At each end of a servo rotor we need a ring that closes the magnet row and gives a place to add balancing putty. That makes 16,000 a year.

The steel shaft's seat is 27.03 mm across. On one side the ring lies against the rotor sheets and the magnets' ends, where it must not lead the field across from pole to pole. On the other side the front ring meets a shaft collar 32 mm in diameter, exactly 4 mm from the sheets. The magnets reach out to 44 mm, and a glass bandage is wound over them and over both rings.

The rotor turns at 4000 rpm and reaches about 117 °C. The ring must stay tight on the shaft there, and the putty must not fly out.

Aluminium does not conduct the magnets' field, and die casting forms all the pockets at once. Only the bore needs turning.

Aluminium grows more than steel: from 20 to 117 °C the ring outgrows the shaft by about 0.027 mm. The bore is therefore 26.98 mm, 0.05 mm under the seat, so some 0.02 mm of grip is left when hot. Heated to 180 °C the ring opens by 0.09 mm and slips on.

The outside is 44 mm, level with the magnets, so the bandage runs on without a step. Thickness is the 4 mm between collar and sheets.

Twelve pockets, 4 by 6 mm and 2.2 mm deep, face outward. They start at radius 16, where the collar ends, and can still be filled on the finished rotor. The wall outside them holds the putty against the spin.

The part in FreeCAD (millimetres):

```python
"""Balance ring."""

import math
import FreeCAD as App
import Part
from FreeCAD import Vector

FINE_STOCK = 0.5
LEAD_IN = 0.5
ROTOR = 36
ROTOR_SEAT = 27
PRESS_FIT = 0.03
MAGNET = 4
BALANCE, BALANCE_THICK, BALANCE_FIT = ROTOR + 2 * MAGNET, 4, 0.05
BALANCE_BORE = ROTOR_SEAT + PRESS_FIT - BALANCE_FIT  # H6; the rings go on at 180 C and stay tight on the hot rotor
PUTTY_POCKETS, PUTTY_AT, PUTTY_POCKET, PUTTY_DEPTH = 12, 18, (4, 6), 2.2


def half_section(*corners):
    """Half the section of a round piece, as (radius, z)."""
    points = [Vector(radius, 0, z) for radius, z in corners]
    return Part.Face(Part.makePolygon(points + points[:1]))


def revolve(section):
    return section.revolve(Vector(0, 0, 0), Vector(0, 0, 1), 360)


def rounded_rectangle(length, width, radius, z):
    x, y = length / 2, width / 2
    cx, cy = x - radius, y - radius
    up = Vector(0, 0, 1)
    return Part.Wire([
        Part.makeLine(Vector(x, -cy, z), Vector(x, cy, z)),
        Part.makeCircle(radius, Vector(cx, cy, z), up, 0, 90),
        Part.makeLine(Vector(cx, y, z), Vector(-cx, y, z)),
        Part.makeCircle(radius, Vector(-cx, cy, z), up, 90, 180),
        Part.makeLine(Vector(-x, cy, z), Vector(-x, -cy, z)),
        Part.makeCircle(radius, Vector(-cx, -cy, z), up, 180, 270),
        Part.makeLine(Vector(-cx, -y, z), Vector(cx, -y, z)),
        Part.makeCircle(radius, Vector(cx, -cy, z), up, 270, 360),
    ])


def cast_balance_ring():
    """The pockets take balancing putty."""
    bore, rim = ROTOR_SEAT / 2 - FINE_STOCK, BALANCE / 2
    length, width = PUTTY_POCKET
    draft = PUTTY_DEPTH * math.tan(math.radians(7))
    pocket = Part.makeLoft([
        rounded_rectangle(length, width, 1.2, 0),
        rounded_rectangle(length - 2 * draft, width - 2 * draft, 1.2 - draft, -PUTTY_DEPTH),
    ], True, True)
    floor_edges = [e for e in pocket.Edges if abs(e.CenterOfMass.z + PUTTY_DEPTH) < 0.001]
    pocket = pocket.makeFillet(0.6, floor_edges)
    pocket.translate(Vector(PUTTY_AT, 0, BALANCE_THICK))

    casting = revolve(half_section((bore - 0.15, 0), (rim, 0), (rim - 0.12, BALANCE_THICK), (bore + 0.2, BALANCE_THICK)))
    pockets = [pocket.rotated(Vector(0, 0, 0), Vector(0, 0, 1), i * 360 / PUTTY_POCKETS) for i in range(PUTTY_POCKETS)]
    return casting.cut(pockets)


bore = BALANCE_BORE / 2
ring = cast_balance_ring().cut(
    revolve(half_section((0, 0), (bore, 0), (bore, BALANCE_THICK - LEAD_IN), (bore + LEAD_IN, BALANCE_THICK), (0, BALANCE_THICK)))
)

result = ring
Part.show(result)
```
